This open box holds the wiring on the side of a pump motor, in splashing coolant, and must be earthed. From the 9 mm lead hole in its floor, M4 screws hold it 18 mm to each side and at one point 31 mm down and 18 mm across; spacers in a rubber seat keep its floor 3 mm off the motor. Its lower end, 50 mm down, takes an M20 cord gland centred 20 mm above the floor with a nut 26 mm across flats; inside go a 37 x 26 x 15 mm capacitor and a four-way terminal strip, with a spare cable entry at one side. A lid with a soft gasket closes it on a 72 x 58 mm joint that slopes at 28°, with two M4 screws at opposite corners, 43 and 21 mm from the joint's centre; 4,000 a year.

Only the gland's end needs height: its nut reaches 33 mm or more above the floor. The box is therefore 38 mm deep there and falls along the slope to about 4 mm at the other end, which leaves the terminals open to a screwdriver.

It is drawn from 1.21 mm DC01 square to the sloping joint. Seen from there, the gland's wall leans and has no undercut. The corners have 6 mm radii for the draw. The bend under the rim has only 1.2 mm, one thickness of the sheet, which would tear if it were drawn over that edge. So the box is drawn over 5 mm there, and a second stroke sets the bend to 1.2 mm before the rim is trimmed. Left at 5 mm, the bend would use up the 3.5 mm rim along the sides and leave the gasket no flat.

A 3.5 mm rim carries the gasket. Two ears take clinch nuts, since the sheet is too thin for M4 threads.

The holes are pierced after drawing, so they keep their places: gland, leads, three screws, strip, and studs for earth and capacitor. A 19 mm knock-out is half sheared in one side: its disc is pushed inward by half the sheet, 0.6 mm. Soft mild steel begins to crack at about that depth, so a blow breaks the rest. A mere 0.3 mm recess would leave 0.9 mm of solid sheet behind it, which will not knock out.

CAD program (CadQuery, mm):

```python
"""Terminal box.

The solid's origin is the centre of the sloping joint; x runs toward the shallow end, z square to the joint and out of the box.
The box's frame starts at the lead hole, on the outside of the floor: x runs up, z away from the motor.
"""

from math import cos, radians, sin, tan
import cadquery as cq

LEAD_HOLE = 9
BOX_SCREW_Y = 18
FOOT_AT = (-31, -BOX_SCREW_Y)
SHEET_T, BOX_L, BOX_W, BOX_R, BOX_RIM, SLANT = 1.21, 72, 58, 6, 3.5, 28
BOX_END = -50
BOX_LOW = 5
BOX_DEEP = BOX_L * sin(radians(SLANT)) + BOX_LOW * cos(radians(SLANT))
EARS = [(43, 21), (-43, -21)]
EAR_R = 6.5
CLINCH_HOLE = 5.4
KNOCKOUT_AT, KNOCKOUT_D, KNOCKOUT_DEEP = (-34, 15.7), 19, 0.6
GLAND_Z = 20
GLAND_HOLE = 20.4
STRIP_AT = (-19, 4.5)
STRIP_PITCH = 8
EARTH_AT = (-39, 19)
CAPACITOR_AT = (-39, 19)


def polar(r, angle):
    return r * cos(radians(angle)), r * sin(radians(angle))


def rim_block(deep):
    block = (
        cq.Workplane("XY")
        .rect(BOX_L + 2 * BOX_RIM, BOX_W + 2 * BOX_RIM)
        .extrude(-deep)
        .edges("|Z")
        .fillet(BOX_R + BOX_RIM)
    )
    for x, y in EARS:
        ear = cq.Workplane("XY").center(0.7 * x, y).slot2D(0.6 * abs(x) + 2 * EAR_R, 2 * EAR_R).extrude(-deep)
        block = block.union(ear)
    return block


def wedge(deep, inset):
    """The outside (inset 0) or the inside (inset SHEET_T) of a drawn half, under its joint face z = 0."""
    a, top, lean = BOX_L / 2, inset - SHEET_T, tan(radians(SLANT))
    half_w = BOX_W / 2 - inset
    x, z = polar(deep, SLANT - 90)
    profile = (
        cq.Workplane("XZ", origin=(0, half_w, 0))
        .polyline([(-a - 15 * lean, 15), (-a + x, z), (a, -BOX_LOW), (a, 15)])
        .close()
    )
    if inset:
        profile = profile.offset2D(-inset, "intersection")
    joint_edges = cq.selectors.BoxSelector(
        (-a - 5, -BOX_W / 2 - 5, top - 0.1), (a + 5, BOX_W / 2 + 5, top + 0.1), boundingbox=True
    )
    return (
        profile.extrude(2 * half_w)
        .edges("not >Z")
        .fillet(BOX_R - inset)
        .union(
            cq.Workplane("XY", origin=(0, 0, top))
            .box(2 * BOX_L, 2 * BOX_W, 20, centered=(True, True, False))
        )
        .edges(joint_edges)
        .fillet(SHEET_T + inset)  # drawn over 5 mm, then set to this in a second stroke
    )


def drawn_half(deep, ear_hole):
    return (
        rim_block(2 * deep)
        .intersect(wedge(deep, 0))
        .cut(wedge(deep, SHEET_T))
        .cut(cq.Workplane("XY").pushPoints(EARS).circle(ear_hole / 2).extrude(-2 * deep))
    )


JOINT = cq.Location((BOX_END, 0, BOX_DEEP), (0, SLANT, 0)) * cq.Location((BOX_L / 2, 0, 0))  # these five are in the box's frame
GLAND = cq.Location((BOX_END, 0, GLAND_Z), (0, -90, 0))
KNOCKOUT = cq.Location((KNOCKOUT_AT[0], BOX_W / 2, KNOCKOUT_AT[1]), (-90, 0, 0))
CAPACITOR_EAR = cq.Location((CAPACITOR_AT[0], SHEET_T - BOX_W / 2, CAPACITOR_AT[1]), (-90, 0, 0))
STRIP_SCREWS = [(STRIP_AT[0], STRIP_AT[1] + k * STRIP_PITCH) for k in (-1, 1)]
FLOOR_HOLES = [((0, 0), LEAD_HOLE), ((0, BOX_SCREW_Y), 4.5), ((0, -BOX_SCREW_Y), 4.5), (FOOT_AT, 4.5), (EARTH_AT, 4),
               *[(place, 1.7) for place in STRIP_SCREWS]]
BOX_HOLES = [*[(cq.Location((x, y, 0)), d) for (x, y), d in FLOOR_HOLES], (GLAND, GLAND_HOLE), (CAPACITOR_EAR, 4)]

box = drawn_half(BOX_DEEP, CLINCH_HOLE)
for place, d in BOX_HOLES:
    box = box.cut(cq.Workplane(cq.Plane(JOINT.inverse * place)).cylinder(3 * SHEET_T, d / 2))
# a spare cable entry, half sheared: its disc is pushed inward by half the sheet
box = box.cut(cq.Workplane(cq.Plane(JOINT.inverse * KNOCKOUT)).cylinder(2 * KNOCKOUT_DEEP, KNOCKOUT_D / 2))
KNOCKOUT_INSIDE = KNOCKOUT * cq.Location((0, 0, -SHEET_T))
box = box.union(cq.Workplane(cq.Plane(JOINT.inverse * KNOCKOUT_INSIDE)).cylinder(2 * KNOCKOUT_DEEP, KNOCKOUT_D / 2))

result = box
```
